This part takes the supply's male Luer tip in a disposable one-way valve and houses a loose silicone disc, 4.0 ± 0.1 mm across and 0.8 ± 0.05 mm thick, which must seal on it against 207 kPa of backflow. Measured down from the rim where an ABS outlet cap lands, the cap's plug reaches 4.2 mm, tapering from 4.61 to 4.52 mm across, and its four stops, 4.05 mm across overall, reach 4.8 mm; the open disc rests on those stops and needs 0.3 mm of travel. The cap's flange is 7.15 mm across and carries a pointed ring, 5.6 mm across and 0.3 mm proud, for ultrasonic welding. The socket follows ISO 594-1: mouth 4.270 to 4.315 mm, narrowing 0.06 mm per mm, at least 7.5 mm deep, with tips entering up to 6.7 mm under 27.5 N. Room is 8 mm across; saline passes at 5 to 40 °C; 1,000,000 a year.

The disc's seat and the Luer socket share one axis, so I mould both in one piece. ABS matches the cap, which the weld needs.

Stops at 4.8 mm, a 0.8 mm disc and 0.3 mm of travel put the seat 5.9 mm below the rim. The seat is a raised ring 3.3 mm across round a 1.8 mm port. A floor 0.15 mm under its crest backs the disc under pressure.

Six ribs, 4.3 mm apart across the chamber, keep the disc over the ring. Their tops slope into the wall, so the disc cannot perch there.

The socket is 8.0 mm deep, so the deepest tip stops 1.3 mm short of its end. The collar is 7.2 mm across and gives the weld ring a flat rim 1.1 mm wide, with a chamfer inside it to lead in the plug and take flash.

Outside, the part is widest at the rim and draws from one cavity. Two core pins meet at the port's upstream end, away from the seat.

CAD program (FreeCAD, mm):

```python
"""Inlet body, from the socket's mouth at Z = 0 up to the rim, its seam with the cap, at Z = BODY_L."""

import FreeCAD as App
import Part
from FreeCAD import Vector
import math

DRAFT = math.tan(math.radians(0.6))         # a side, on walls along the axis
RIB_DRAFT = 1                               # degrees
LUER_TAPER = 0.06                           # on the diameter
SOCKET_D = 4.29                             # female Luer, at the mouth
BODY_L = 15.8
BARREL_D, BARREL_L, MOUTH_R = 6.3, 11.3, 0.3
COLLAR_D, SHOULDER_L, SHOULDER_R = 7.2, 0.5, 0.6
SOCKET_L, LEAD_IN = 8.0, 0.2
PORT_D, PORT_L = 1.8, 1.2
SEAT_D, SEAT_H, SEAT_R = 3.3, 0.3, 0.1      # raised ring near the disc's edge, so a tipped disc is pushed flat
SEAT_W, DISH_H = 0.2, 0.15                  # its land, and the floor inside it that backs the disc under pressure
CHAMBER_D, CORNER_R = 4.7, 0.2
CHAMFER_W, CHAMFER_H = 0.15, 0.3            # leads the cap in, and is part of the inner flash trap
GUIDES, GUIDE_R = 6, 0.4                    # ribs that centre the disc
RAMP_H, RAMP_ANGLE = 0.5, 20                # their tops run out into the wall, too steep for the disc to perch on
DISC_D, DISC_T = 4.0, 0.8
DISC_PLAY = 0.15                            # a side, to the guide ribs
LIFT = 0.3                                  # from the seat to the open disc
SPIGOT_L = 4.2
STOP_H = 0.6
DISC_Z = BODY_L - SPIGOT_L - STOP_H - DISC_T
SEAT_Z = DISC_Z - LIFT
FLOOR_Z = SEAT_Z - SEAT_H
PORT_Z = SEAT_Z - PORT_L
GUIDE_H = SEAT_H + LIFT + DISC_T


def half_section(corners):
    """Face in the XZ plane through these ((radius, height), fillet radius) corners."""
    points = [Vector(r, 0, z) for (r, z), fillet in corners]
    arcs = []
    for i, (point, (_, fillet)) in enumerate(zip(points, corners)):
        if not fillet:
            arcs.append((point, point, point))
            continue
        back = (points[i - 1] - point).normalize()
        ahead = (points[(i + 1) % len(points)] - point).normalize()
        half = back.getAngle(ahead) / 2
        reach = fillet / math.tan(half)
        middle = (back + ahead).normalize() * (fillet / math.sin(half) - fillet)
        arcs.append((point + back * reach, point + middle, point + ahead * reach))
    edges = []
    for i, (start, middle, end) in enumerate(arcs):
        if corners[i][1]:
            edges.append(Part.Arc(start, middle, end).toShape())
        edges.append(Part.makeLine(end, arcs[(i + 1) % len(arcs)][0]))
    return Part.Face(Part.Wire(edges))


def chamber_r(depth):
    """Radius of the drafted chamber at this depth under the seam."""
    return CHAMBER_D / 2 - DRAFT * (depth - CHAMFER_H)


collar_z = BARREL_L + SHOULDER_L
mouth = (BARREL_D / 2, 0)
shoulder = [(BARREL_D / 2 + DRAFT * BARREL_L, BARREL_L), (COLLAR_D / 2 - DRAFT * (BODY_L - collar_z), collar_z)]
rim = [(COLLAR_D / 2, BODY_L), (CHAMBER_D / 2 + CHAMFER_W, BODY_L), (CHAMBER_D / 2, BODY_L - CHAMFER_H)]
floor = (chamber_r(BODY_L - FLOOR_Z), FLOOR_Z)
seat_foot = (SEAT_D / 2 + SEAT_H, FLOOR_Z)
seat = [(SEAT_D / 2, SEAT_Z), (SEAT_D / 2 - SEAT_W, SEAT_Z)]
dish = [(SEAT_D / 2 - SEAT_W - DISH_H, SEAT_Z - DISH_H), (PORT_D / 2 + DRAFT * PORT_L, SEAT_Z - DISH_H)]
port = (PORT_D / 2, PORT_Z)
socket_end = ((SOCKET_D - LUER_TAPER * SOCKET_L) / 2, SOCKET_L)
socket_mouth = (SOCKET_D / 2, 0)

guide_top_r = GUIDE_R - GUIDE_H * math.tan(math.radians(RIB_DRAFT))
ramp_top_r = guide_top_r - RAMP_H * math.tan(math.radians(RAMP_ANGLE))
guide_x = DISC_D / 2 + DISC_PLAY + GUIDE_R
guide = Part.makeCone(GUIDE_R, guide_top_r, GUIDE_H, Vector(guide_x, 0, FLOOR_Z))
guide = guide.fuse(Part.makeCone(guide_top_r, ramp_top_r, RAMP_H, Vector(guide_x, 0, FLOOR_Z + GUIDE_H)))

section = half_section([
    (mouth, MOUTH_R),
    *[(point, SHOULDER_R) for point in shoulder],
    *[(point, 0) for point in rim],
    (floor, CORNER_R),
    (seat_foot, CORNER_R),
    *[(point, SEAT_R) for point in seat + dish],
    (port, 0),
    (socket_end, CORNER_R),
    (socket_mouth, LEAD_IN),
])
body = section.revolve(Vector(0, 0, 0), Vector(0, 0, 1), 360)
guides = [guide.rotated(Vector(0, 0, 0), Vector(0, 0, 1), (180 + 360 * i) / GUIDES) for i in range(GUIDES)]
body = body.multiFuse(guides).removeSplitter()

result = body
Part.show(result)
```
